When a prosthetic middle finger bends at its knuckle, a pair of these links bends its middle joint too.

- One link runs each side of a 2.9 mm lug at both ends. The pivots are 39.2 mm apart.
- Each pivot is a shoulder rivet: 1.98 mm shoulder, 1.58 mm tenon. Every link turns on one shoulder and is riveted fast on the other tenon. The two links of a pair lie opposite ways.
- With the finger straight, the middle joint's round hub, radius 2.8 mm, has its centre 4.1 mm beside the line of the pivots and 3.9 mm short of the upper one.
- The outer segment's neck passes 2.3 mm from the upper pivot's centre.
- 5 kg on the fingertip's pad pulls the pair with 290 N.
- Sweat; no seals.
- 4,000 a year.

The link is a flat tension strap, so it is laser-cut from 1 mm stainless 304 sheet, which needs no coating against sweat. The eye that turns is reamed to 2.0 mm for the 1.98 mm shoulder; the riveted one is drilled 1.6 mm for the tenon. As the pair lies opposite ways, one shape serves both sides.

Both eyes have a radius of 2 mm, which passes the neck with 0.3 mm to spare. The strap between them must be narrower. At 2.1 mm its edge runs 4.1 - 1.05 = 3.05 mm from the middle joint's centre and clears the 2.8 mm hub. A strap as wide as the eyes would run into it. Fillets of 2 mm lead from strap to eye.

Each link carries 145 N. The running eye has 2 mm² beside its hole, so the stress is 145 / 2 = 73 MPa. Even if one link took the whole pull it would stay below 150 MPa.

CAD program (build123d, mm):

```python
"""Middle coupling link."""

import math
from build123d import *

SHEET = 1.0  # thickness of the link
DOWEL = 2.0
EYE = 2.0
RIVET_TENON = 1.6
FINGERS = {"index": (-29.7, -4, 117, -1.8, 34), "middle": (-9.5, -5, 119, 0, 40), "ring": (11.2, -5, 116.5, 3, 34), "little": (31.4, -3, 112.5, 5.5, 30)}
ANCHOR_PIN = (-3.2, 4.6)
CRANK_PIN = (4.8, 3.0)
STRAP_W = 2.1


def plus(a, b):
    return tuple(p + q for p, q in zip(a, b))


LENGTH = {name: sizes[4] for name, sizes in FINGERS.items()}


def coupling_length(length):
    return math.dist(ANCHOR_PIN, plus(CRANK_PIN, (0, length)))


CUT = Mode.SUBTRACT


def disc(plane, at, radius):
    with BuildSketch(plane) as sketch:
        with Locations(at):
            Circle(radius)
    return sketch.sketch


def wide(sketch, width=120, mode=Mode.ADD):
    """Extrudes a sketch to both sides of its plane."""
    extrude(sketch, width / 2, both=True, mode=mode)


def cross_holes(diameter, *places):
    for at in places:
        wide(disc(Plane.YZ, at, diameter / 2), mode=CUT)


length = coupling_length(LENGTH["middle"])
holes = (DOWEL, RIVET_TENON)
widths = (STRAP_W, STRAP_W)
far_eye = EYE

with BuildPart() as link:
    with BuildSketch(Plane.YZ) as blank:
        Polygon((-widths[0] / 2, 0), (widths[0] / 2, 0), (widths[1] / 2, length), (-widths[1] / 2, length), align=None)
        Circle(EYE)
        with Locations((0, length)):
            Circle(far_eye)
        fillet(blank.vertices().filter_by(lambda v: 0.5 < v.Y < length - 0.5), 2)
    extrude(amount=SHEET)
    cross_holes(holes[0], (0, 0))
    cross_holes(holes[1], (0, length))

result = link.part
```
